Six leads rise through the hollow first joint of a welding robot, which is full of grease. Something fixed to the base must keep grease and leads apart while the turret turns round it, ±170° at up to 210°/s. Heights count from its seat in the iron base.

- Seat: a recess 84 mm H7 across and 9 mm deep, closed above by the reducer's face. Below it a 55.2 mm bore goes down 20 mm.
- The reducer leaves a 56 mm hole from 9 to 34 mm up, and 57 mm above that.
- A lip seal for a 55 mm shaft sits in the turret, 107 to 113 mm up.
- A plastic bush with a 48 mm neck goes into each end, to protect the leads.
- No grease may pass down into the base.
- 2,000 a year.

The lip seal fixes the outside at 55 mm and the bushes fix the bore at 48, which leaves a 3.5 mm wall. The lip rubs on one band for the robot's whole life, so I choose C45: turned from tube, hardened under the seal, ground there and blackened.

The pipe is 124 mm long. Its top ends 116 mm above the seat, 3 mm past the seal. It clears the reducer by 0.5 mm a side at the tightest place.

A 4 mm flange of 83.96 mm centres it in the recess. Four M4 screws on a 72 mm circle hold it, and their 4 mm heads end 1 mm under the reducer.

Below the flange an 8 mm spigot carries a groove 2 mm wide, 52.8 mm at its root. A 1.5 mm O-ring has (55.2 − 52.8)/2 = 1.2 mm there, so it is squeezed by 20%. The groove still leaves 2.4 mm of wall.

The model, in build123d:

```python
"""Cable pipe, with the seal's end up. z = 0 is the lower end of the spigot, 8 mm below the seat.
PIPE_SEAT and PIPE_TOP count from the underside of the iron base."""

import math
from dataclasses import dataclass, replace
from functools import cache
from build123d import *

LEAD_IN = 0.5
SLIP = 0.04
DRILL_POINT = 140
FLIP = Rot(180, 0, 0)
PITCH = {3: 0.5, 4: 0.7, 5: 0.8, 6: 1, 8: 1.25, 10: 1.5, 16: 2}
TAP_DRILL = {3: 2.5, 4: 3.3, 5: 4.2, 6: 5, 8: 6.8, 10: 8.5}
CLEARANCE = {3: 3.4, 4: 4.5, 5: 5.5, 6: 6.6, 8: 9, 10: 11, 16: 18}
COUNTERBORE = {3: 6.5, 4: 8, 5: 9.5, 6: 11, 8: 15, 10: 18, 16: 32}
CAP_HEAD = {3: (5.5, 2.5), 4: (7, 3), 5: (8.5, 4), 6: (10, 5), 8: (13, 6), 10: (16, 8), 16: (24, 14)}  # ISO 4762: head, key
FLAT_HEAD, FLAT_KEY = 2.24, {3: 2, 4: 2.5}  # ISO 10642: head in diameters, key
PLAIN_WASHERS = {8: (8.4, 16, 1.6), 10: (10.5, 20, 2), 16: (17, 30, 3)}  # ISO 7089, 300 HV


def pilot(bore, play=SLIP):
    return bore - play


def polar(radius, angle, about=(0, 0)):
    return about[0] + radius * math.cos(math.radians(angle)), about[1] + radius * math.sin(math.radians(angle))


def ring(place, diameter, angles, first=0):
    """Places on a bolt circle: a count, or a list of angles."""
    if isinstance(angles, int):
        angles = [first + k * 360 / angles for k in range(angles)]
    return [place * Pos(*polar(diameter / 2, a)) for a in angles]


def spun(points, place=Location(), mode=Mode.ADD):
    """Revolves the corners (radius, z) about the z of a place."""
    section = Face(Wire.make_polygon([(r, 0, z) for r, z in points]))
    revolve(place * section, Axis.Z.located(place), mode=mode)


def machine(features):
    for feature in features:
        feature.cut()


@dataclass
class Holes:
    """Like holes, drilled against the z of their places; end is "through", "point" or "flat"."""
    name: str
    places: list
    diameter: float
    depth: float
    end: str = "through"
    over: float = 0
    thread: int = 0
    thread_depth: float = 0
    reamed: bool = False
    fine: float = 0
    countersink: float = 0

    @property
    def place(self):
        return self.places[0]

    @property
    def pitch(self):
        return self.fine or PITCH[self.thread]

    def cut(self):
        r = self.diameter / 2
        tip = r / math.tan(math.radians(DRILL_POINT / 2)) if self.end == "point" else 0
        wall = [(r, self.over), (r, -self.depth)]
        if self.countersink:
            wall[:1] = [(self.countersink / 2, 0), (r, r - self.countersink / 2)]
        if self.thread:
            wall = [(self.thread / 2, self.over), (self.thread / 2, -self.thread_depth)]
            wall += [(r, -self.thread_depth), (r, -self.depth)] if tip else []
        with BuildPart(mode=Mode.PRIVATE) as hole:
            spun([(0, self.over), *wall, (0, -self.depth - tip)])
        with Locations(*self.places):
            add(hole.part, mode=Mode.SUBTRACT)


def tapped(name, places, size, depth, through=False, over=0):
    drilled = depth if through else depth + 2 * PITCH[size]
    return Holes(name, places, TAP_DRILL[size], drilled, "through" if through else "point", over, size, depth)


@dataclass
class Bolts:
    """Socket screws of class 12.9 with a locking patch: places on the tapped face with z toward the heads, whose seats lie grip above it."""
    name: str
    size: int
    length: int
    grip: float
    places: list
    washer: bool = False
    countersunk: bool = False

    @property
    def lift(self):
        return PLAIN_WASHERS[self.size][2] if self.washer else 0

    def heads(self):
        return [p * Pos(0, 0, self.grip) for p in self.places]

    def within(self, place):
        return replace(self, places=[place.inverse() * p for p in self.places])

    def clear(self):
        return Holes(self.name, self.heads(), CLEARANCE[self.size], self.grip, countersink=FLAT_HEAD * self.size * self.countersunk)

    def clear_from_seat(self, depth=0):
        return Holes(self.name, [p * FLIP for p in self.places], CLEARANCE[self.size], depth or self.grip)

    def sunk(self, depth):
        return Holes(self.name + " head", self.heads(), PLAIN_WASHERS[self.size][1] + 2 if self.washer else COUNTERBORE[self.size], 0, "flat", depth)

    def tapped(self, through=0, over=0):
        depth = through or math.ceil(self.length - self.grip - self.lift + 1.5 * PITCH[self.size])
        return tapped(self.name, self.places, self.size, depth, bool(through), over)

    def on(self, link):
        screw = (make_flat_screw if self.countersunk else make_screw)(self.size, self.length)
        return [link * head * Pos(0, 0, self.lift) * screw for head in self.heads()]

    def washers_on(self, link):
        return [link * head * make_ring(*PLAIN_WASHERS[self.size]) for head in self.heads()]


@dataclass
class Turned:
    """A turned piece: (diameter, length) outside and inside from z = 0 up, every edge broken."""
    outside: list
    inside: list
    edge: float = LEAD_IN
    bevel: float = 0  # a larger chamfer at the top
    nose: float = 0  # depth of a 20 degree lead-in at the bottom, for the lip of a seal

    @property
    def length(self):
        return sum(length for _, length in self.outside)

    def line(self, steps, side):
        points, z = [], 0
        for k, (diameter, length) in enumerate(steps):
            r = diameter / 2
            drops = [side * (r - steps[n][0] / 2) if 0 <= n < len(steps) else math.inf for n in (k - 1, k + 1)]
            low, high = (max(0, min(self.edge, drop / 2, length / 3)) for drop in drops)
            if self.bevel and side > 0 and k == len(steps) - 1:
                high = self.bevel
            if self.nose and side > 0 and k == 0:
                points += [(r - self.nose, 0), (r, self.nose / math.tan(math.radians(20)))]
            else:
                points += [(r - side * low, z), (r, z + low)] if low else [(r, z)]
            z += length
            points += [(r, z - high), (r - side * high, z)] if high else [(r, z)]
        return points

    def revolve(self):
        bore = self.line(self.inside, -1) if self.inside else [(0, 0), (0, self.length)]
        spun(self.line(self.outside, 1) + bore[::-1])


PIPE_SEAL = (55, 68, 6)
PIPE_SEAT, PIPE_TOP, PIPE_FLANGE, PIPE_SPIGOT = 206, 322, 84, 8
PIPE_GROOVE = (52.8, 2, 2)
PIPE_PLACE = Pos(0, 0, PIPE_SEAT - PIPE_SPIGOT)
PIPE_SCREWS = Bolts("Pipe screw", 4, 10, 4, ring(Pos(0, 0, PIPE_SEAT), 72, 4, 45))
PIPE = Turned([(PIPE_SEAL[0], PIPE_SPIGOT), (pilot(PIPE_FLANGE), 4), (PIPE_SEAL[0], PIPE_TOP - PIPE_SEAT - 4)],
              [(48, PIPE_TOP - PIPE_SEAT + PIPE_SPIGOT)], 1)
PIPE_CUTS = [PIPE_SCREWS.within(PIPE_PLACE).clear_from_seat()]


def hexagon(flats, low, high, mode=Mode.ADD):
    with BuildSketch(Plane.XY.offset(low), mode=Mode.PRIVATE) as sketch:
        RegularPolygon(flats / 2, 6, major_radius=False)
    extrude(sketch.sketch, high - low, mode=mode)


@cache
def make_ring(bore, outside, height):
    with BuildPart() as piece:
        spun([(bore / 2, 0), (outside / 2, 0), (outside / 2, height), (bore / 2, height)])
    return piece.part


@cache
def make_screw(size, length):
    (head, flats), r, tip = CAP_HEAD[size], size / 2, min(0.12 * size, 0.6)
    with BuildPart() as piece:
        spun([(0, -length), (r - tip, -length), (r, tip - length), (r, 0), (head / 2, 0), (head / 2, 0.9 * size), (head / 2 - 0.1 * size, size), (0, size)])
        hexagon(flats, 0.45 * size, size, Mode.SUBTRACT)
    return piece.part


@cache
def make_flat_screw(size, length):
    r, head, tip = size / 2, FLAT_HEAD * size / 2, 0.1 * size
    with BuildPart() as piece:
        spun([(0, -length), (r - tip, -length), (r, tip - length), (r, r - head), (head, 0), (0, 0)])
        hexagon(FLAT_KEY[size], -0.4 * size, 0, Mode.SUBTRACT)
    return piece.part


turned = PIPE
cuts = PIPE_CUTS
o_ring_groove = PIPE_GROOVE

with BuildPart() as piece:
    turned.revolve()
    if o_ring_groove:
        root, start, width = o_ring_groove
        spun([(root / 2, start), (root, start), (root, start + width), (root / 2, start + width)], mode=Mode.SUBTRACT)
    machine(cuts)

result = piece.part
```
